The fan barrel of a firefighting robot tilts on two trunnions, and each turns in a bearing pressed into a steel pad. The pad is 25 mm thick with a 56 mm bore; its outer face is the datum. The trunnion is 49.92 mm in diameter and passes right through, to end flush with the pad's inner face; its last 3 mm are tapered. A groove 4 mm wide and 1 mm deep runs round it 12.5 mm below the datum and spreads the grease. A fork cheek stands 5 mm outside the pad, and an O-ring of 70 mm bore lies in that gap round the bearing. Grease arrives through a 7 mm way in the pad, 12.5 mm below the datum. The worst load is 29 kN across the axis, with slow swings of 61 degrees at 8 degrees a second, in water mist. Two per robot make 60 a year.

Slow swinging under load suits a greased bronze bush better than a rolling bearing. It is turned from phosphor bronze with a 3 mm wall. Of its 27.5 mm of bore, the trunnion's taper takes 2 and its groove 4. Over the other 21.5 mm, 29 kN presses with 29,000/(50 × 21.5) = 27 MPa; greased phosphor bronze bears about 40 in slow swings.

A flange 70 mm across and 4.5 thick keeps the barrel from rubbing on the cheek. It leaves 0.5 mm of side play and centres the O-ring.

The outside is 56.08 mm, a 0.08 mm press fit. Pressing closes the bore by almost 0.08 mm, so it is turned to 50.04 and ends near 49.96, with about 0.04 mm of running play.

A groove 6 mm wide and 1 mm deep runs round the outside at the pad's grease way, and a 4 mm hole leads from it to the bore. The bush can be pressed in at any angle and still gets its grease.

The model, in CadQuery:

```python
"""Trunnion bush."""

import cadquery as cq

BUSH_WALL = 3
BUSH_FLANGE = 4.5
PRESS = 0.08
GREASE_HOLE = 4
TRUNNION_D = 50
GREASE_GROOVE = 6
PAD_T = 25


def flanged_bush(d, length):
    """The flange stands on z = 0, the pad's outer face."""
    r, seat, flange = d / 2 + PRESS / 4, d / 2 + BUSH_WALL + PRESS / 2, d / 2 + 10
    return (
        cq.Workplane("XZ")
        .polyline([
            (r, 1 - length), (r + 1, -length), (seat - 0.5, -length), (seat, 2 - length),
            (seat, 0), (flange, 0), (flange, BUSH_FLANGE - 0.5),
            (flange - 0.5, BUSH_FLANGE), (r + 1, BUSH_FLANGE), (r, BUSH_FLANGE - 1),
        ])
        .close()
        .revolve(360, (0, 0, 0), (0, 1, 0))
    )


# A groove round its outside leads the grease from the pad's way to its hole
seat = TRUNNION_D + 2 * BUSH_WALL
groove = (
    cq.Workplane("XY", origin=(0, 0, -(PAD_T + GREASE_GROOVE) / 2))
    .circle((seat + 2) / 2)
    .circle((seat - 2) / 2)
    .extrude(GREASE_GROOVE)
)
grease_hole = (
    cq.Workplane("YZ", origin=(0, 0, -PAD_T / 2))
    .circle(GREASE_HOLE / 2)
    .extrude(seat)
)

result = flanged_bush(TRUNNION_D, PAD_T).cut(groove).cut(grease_hole)
```
